This piece hangs from a toy robot's shoulder and carries the elbow. Take the elbow's axis as the datum.

- Above: the shoulder block's underside is 45 mm up, with a 6 mm hole straight over the axis.
- In front: the forearm, 12 mm thick and 18 mm wide, level with its top edge 9 mm above the axis. It shares the elbow half and half in thickness. Round its first hole, 12 mm ahead, it keeps a full-thickness ring of 4 mm radius. The top edge of its ear is notched for a like ring of yours, 12 mm above the axis, with 0.15 mm of play through the whole swing.
- Through both: a friction pin with a 6.09 mm journal that must be tight in your piece, and a head 7.6 mm wide and 1.5 mm thick that must not stand out.

The forearm swings from level to 11.3° down, never up. Each elbow carries 0.05 N m. The piece doubles as a kit block: 12 mm thick, 6 mm holes every 12 mm, studs for such holes. We need 40,000 a year.

Two half-thickness ears that lap keep the elbow as thick as one block, 12 mm. Mine is 6 mm thick and ends 7 mm beyond the axis. Apart from a ring round the first hole, the full thickness begins 9.15 mm above the axis, which clears the forearm's edge by 0.15 mm. The ring reaches 1 mm below that edge, into the forearm's notch. A curved notch in the ear lets the forearm's ring swing past.

The pin's hole is 6 mm, so the journal is squeezed by 0.09 mm and turns stiffly. A recess of 7.9 × 1.5 mm takes its head. A pocket from the lap face leaves a ring 1.1 mm thick round part of the hole.

Three holes bring the top to 45 mm, where one stud plugs into the shoulder. The lowest front stud sits 12 mm above the axis, so its underside meets the forearm's top edge and stops it at level.

It is moulded in ABS and parted on the lap face, so ear, holes and studs all come free without slides.

The part in build123d (millimetres):

```python
"""Upper arm. The elbow's axis is z, with the lap face at z = 0 and the pin's head toward +z; x points up to the shoulder, and y forward."""

import math
from functools import cache
from build123d import *

DRAFT = 0.6  # on all deep walls of the mouldings
TAPER = math.tan(math.radians(DRAFT))
GRIP = 0.09
CREST_W, RELIEF = 1, 0.02  # beside its two crests a stud is clear of the hole, which is only pressed oval: 10 to 20 N pull it out
EDGE = 0.4  # broken edge of the blocks
PITCH = 12
THICK = 12
MARGIN = 9  # from the last large hole to the edge
CORNER = 3
BIG = 6
SMALL = 4
LAND = 2.2
SLOT_L, SLOT_END, SLOT_NECK = 6, 3.5, 2.8
STUD_L, STUD_TIP = 5.8, 1.5
STUD_SLOT_W, STUD_SLOT_L = 2, 3
FAR_RELIEF, FAR_CREST_W = 0.15, 3  # a far stud grips across its row, and is relieved along it; this piece has none
UPPER_ARM_HOLES = 3
EAR_TIP = 7  # the ear's end beyond the pin
LAP_PLAY = 0.15
ELBOW_HEAD_D = 7.6
ELBOW_HEAD_T = 1.5
ELBOW_SWING = 11.3  # degrees that the forearm tips down from level
RISING = (Align.CENTER, Align.CENTER, Align.MIN)
HANGING = (Align.CENTER, Align.CENTER, Align.MAX)


def level(z):
    return Plane.XY.offset(z)


def extrude_drafted(amount, angle=DRAFT, both=False, mode=Mode.ADD, outline=None):
    """Extrudes the pending sketch along z so that it narrows by the draft angle; a negative angle widens it."""
    prisms = []
    for prism in extrude(outline, amount=amount, dir=(0, 0, 1), mode=Mode.PRIVATE).solids():
        start = prism.faces().sort_by(Axis.Z)[0 if amount > 0 else -1].center()
        parting = Plane(start, z_dir=(0, 0, amount))
        prism = prism.draft(prism.faces().filter_by(Plane.XY, reverse=True), parting, angle)
        prisms += [prism, prism.mirror(parting)] if both else [prism]
    add(prisms, mode=mode)


def revolve_section(*points, mode=Mode.ADD):
    """Turns a section of (radius, z) points about the z axis."""
    with BuildSketch(Plane.XZ) as section:
        Polygon(*points, align=None)
    revolve(section.sketch, Axis.Z, mode=mode)


def facing(at, out):
    """The place of a stud that stands on an edge and points outward in the xy plane."""
    return Plane((*at, 0), x_dir=(-out[1], out[0], 0), z_dir=(*out, 0)).location


def relieve(hole, length, crests=2):
    """Cuts a stud back under the size of its hole, but for narrow crests; the first lies toward +x."""
    with BuildSketch(level(-0.4)) as section:
        Circle(hole / 2 - RELIEF)
        with PolarLocations(0, crests // 2, angular_range=180):
            Rectangle(2 * hole, CREST_W)
    extrude_drafted(length + 1, mode=Mode.INTERSECT, outline=section.sketch)


@cache
def stud(far=False):
    """Slotted, round-tipped stud with a crest on each cheek; its root reaches into the wall.
    A far stud has its crests beside the slot, so that it goes in although its distance from the middle of the row varies."""
    with BuildPart() as part:
        with Locations((0, 0, STUD_L)):
            Cylinder((BIG + GRIP) / 2, STUD_L + 0.4, align=HANGING, rotation=(0, 0, 90))
        fillet(part.edges().sort_by(Axis.Z)[-1], STUD_TIP)
        if far:
            with BuildSketch(level(-0.4)):
                Circle(BIG / 2 - FAR_RELIEF)
                Rectangle(FAR_CREST_W, 2 * BIG)
            extrude_drafted(STUD_L + 1, mode=Mode.INTERSECT)
        else:
            relieve(BIG, STUD_L)
        with Locations((0, 0, 1)):
            Box(STUD_SLOT_W, 2 * BIG, STUD_SLOT_L, align=RISING, mode=Mode.SUBTRACT)
    return part.part


@cache
def tapered_hole(d, land=LAND):
    r, past = d / 2, THICK / 2 + 1
    wide = r + (past - land) * TAPER
    with BuildPart() as part:
        revolve_section((0, -past), (wide, -past), (r, -land), (r, land), (wide, past), (0, past))
    return part.part


@cache
def slot():
    """Waisted coring slot, widened in the middle to take a 4 mm peg."""
    a, b = SLOT_L / 2, SLOT_END / 2
    neck = [(x, SLOT_NECK / 2) for x in (1, -1)]
    with BuildPart() as part:
        with BuildSketch():
            Polygon((a, b), *neck, (-a, b), (-a, -b), *[(-x, -y) for x, y in neck], (a, -b), align=None)
        extrude_drafted(THICK / 2 + 1, -DRAFT, both=True)
        add(tapered_hole(SMALL))
    return part.part


def perforation(xs, ys):
    """All holes and slots of a block whose large holes lie in these columns and rows."""
    ribs_x, ribs_y = ([v - PITCH / 2 for v in line] + [line[-1] + PITCH / 2] for line in (xs, ys))
    return ([Pos(x, y) * tapered_hole(BIG) for x in xs for y in ys]
            + [Pos(x, y) * tapered_hole(SMALL) for x in ribs_x for y in ribs_y]
            + [Pos(x, y) * slot() for x in xs for y in ribs_y]
            + [Pos(x, y) * Rot(0, 0, 90) * slot() for x in ribs_x for y in ys])


def break_faces(part, size=EDGE):
    """Chamfers the outline of the two flat sides."""
    sides = part.faces().sort_by(Axis.Z)
    chamfer(sides[0].outer_wire().edges() + sides[-1].outer_wire().edges(), size)


holes = UPPER_ARM_HOLES
odd_side = 1
pin_room = tapered_hole(BIG)

xs = [PITCH * (k + 1) for k in range(holes)]
end, centre, ring = xs[-1] + MARGIN, MARGIN - EAR_TIP, BIG / 2 + 1
with BuildPart() as part:
    with BuildSketch() as outline:
        with Locations((centre, 0)):
            Rectangle(end - centre, 2 * MARGIN, align=(Align.MIN, Align.CENTER))
            Circle(MARGIN)
        fillet(outline.vertices().group_by(Axis.X)[-1], CORNER)
    extrude_drafted(THICK / 2, both=True)
    break_faces(part)
    with BuildSketch():  # the lap; the ring of the first hole stays whole
        with Locations((MARGIN + LAP_PLAY, 0)):
            Rectangle(2 * PITCH, 2 * PITCH, align=(Align.MAX, Align.CENTER))
        with Locations((PITCH, 0)):
            Circle(ring, mode=Mode.SUBTRACT)
    extrude_drafted(-THICK / 2 - 1, -DRAFT, mode=Mode.SUBTRACT)
    with BuildLine(mode=Mode.PRIVATE) as swing:
        CenterArc((0, 0), PITCH, 90, ELBOW_SWING + 4)
    with BuildSketch():  # room for the mate's ring
        SlotArc(swing.edge(), 2 * (ring + LAP_PLAY))
    extrude_drafted(THICK / 2 + 1, -DRAFT, mode=Mode.SUBTRACT)
    odd, even = xs[::-2], [x for x in xs[-2::-2] if x > PITCH]
    with Locations(*[facing((x, odd_side * MARGIN), (0, odd_side)) for x in odd],
                   *[facing((x, -odd_side * MARGIN), (0, -odd_side)) for x in even], facing((end, 0), (1, 0))):
        add(stud())
    with BuildSketch():  # the slot next to the pin is narrower
        with Locations((PITCH / 2 + 0.4, 0)):
            Rectangle(SLOT_NECK - 0.4, SLOT_L - 0.4)
    extrude_drafted(THICK / 2, -DRAFT, mode=Mode.SUBTRACT)
    with BuildSketch() as coring:  # the ear is cored from its lap face
        Circle(EAR_TIP - 1.2)
        Circle(ring + 0.1, mode=Mode.SUBTRACT)
        with Locations((centre + 0.6, 0)):
            Rectangle(PITCH, 2 * PITCH, align=(Align.MIN, Align.CENTER), mode=Mode.SUBTRACT)
        fillet(coring.vertices().group_by(Axis.X)[-1], 0.5)
    extrude_drafted(3.3, mode=Mode.SUBTRACT)
    add(pin_room, mode=Mode.SUBTRACT)
    with Locations((0, 0, THICK / 2)):
        Cylinder(ELBOW_HEAD_D / 2 + 0.15, ELBOW_HEAD_T, align=HANGING, mode=Mode.SUBTRACT)
    add([hole for hole in perforation(xs, [0]) if hole.position.length > PITCH / 2], mode=Mode.SUBTRACT, clean=False)

result = part.part
```
